- This part closes the opening in a spraying drone's top plate and carries the flight electronics in the dry room above it.
- Datum: body centre, x right, y forward.
- Below: a twelve-sided foam gasket, 66 to 70 mm from centre to flat, squeezed to 2 mm.
- Six M3 standoffs at radius 75 mm, at 30 degrees and every 60 degrees on.
- Around it: bolt heads 7 mm across at (88, ±20), repeated every 60 degrees.
- Two rubber cable combs, made for openings of 10 x 78 mm with 4 mm corners in a 2 mm wall, centred at (±42, -2).
- On top: a controller of 40 x 58 mm centred at y = 8, and a receiver of 40 x 26 mm at y = -44; together under 0.1 kg.
- The barometer needs outside air through a stick-on membrane 10 mm across.
- 2,000 a year.

The load is under 0.1 kg, so sealing and the combs decide the shape. The combs are made for a 2 mm wall, and laser-cut 6061-T6 of that thickness gives a flat face for the gasket.

The outline is twelve-sided like the gasket, 80 mm from centre to flat. That covers the foam and leaves 3.3 mm of metal outside the 3.4 mm screw holes. It also stays 4.5 mm clear of the nearest bolt heads. The screws stand outside the gasket, so their holes need no seal.

Two slots of 10 x 78 mm take the combs on either side of the controller. The air hole is 3 mm across at (0, 52). There the 10 mm membrane fits between the controller's edge at y = 37 and the gasket's inner edge at y = 66.

The part in CadQuery (millimetres):

```python
"""Deck. Lid of the well, and floor of the dry room under the canopy."""

import math
import cadquery as cq


def cos(a):
    return math.cos(math.radians(a))


def sin(a):
    return math.sin(math.radians(a))


def polar(r, a):
    return r * cos(a), r * sin(a)


M3_CLEAR = 3.4
SHEET = 2
DECK_A = 80
DECK_SCREWS = [polar(75, 30 + 60 * k) for k in range(6)]
VENT_AT = (0, 52)
COMB_X = 42
COMB_Y = -2
COMB_W = 10
COMB_L = 78


def twelve_sided(apothem):
    return [polar(apothem / cos(15), 15 + 30 * k) for k in range(12)]


slots = (
    cq.Workplane("XY")
    .pushPoints([(x, COMB_Y) for x in (COMB_X, -COMB_X)])
    .rect(COMB_W, COMB_L)
    .extrude(SHEET)
    .edges("|Z")
    .fillet(4)
)

result = (
    cq.Workplane("XY")
    .polyline(twelve_sided(DECK_A))
    .close()
    .extrude(SHEET)
    .edges("|Z")
    .fillet(6)
    .pushPoints(DECK_SCREWS)
    .circle(M3_CLEAR / 2)
    .cutThruAll()
    .pushPoints([VENT_AT])
    .circle(3 / 2)
    .cutThruAll()
    .cut(slots)
)
```
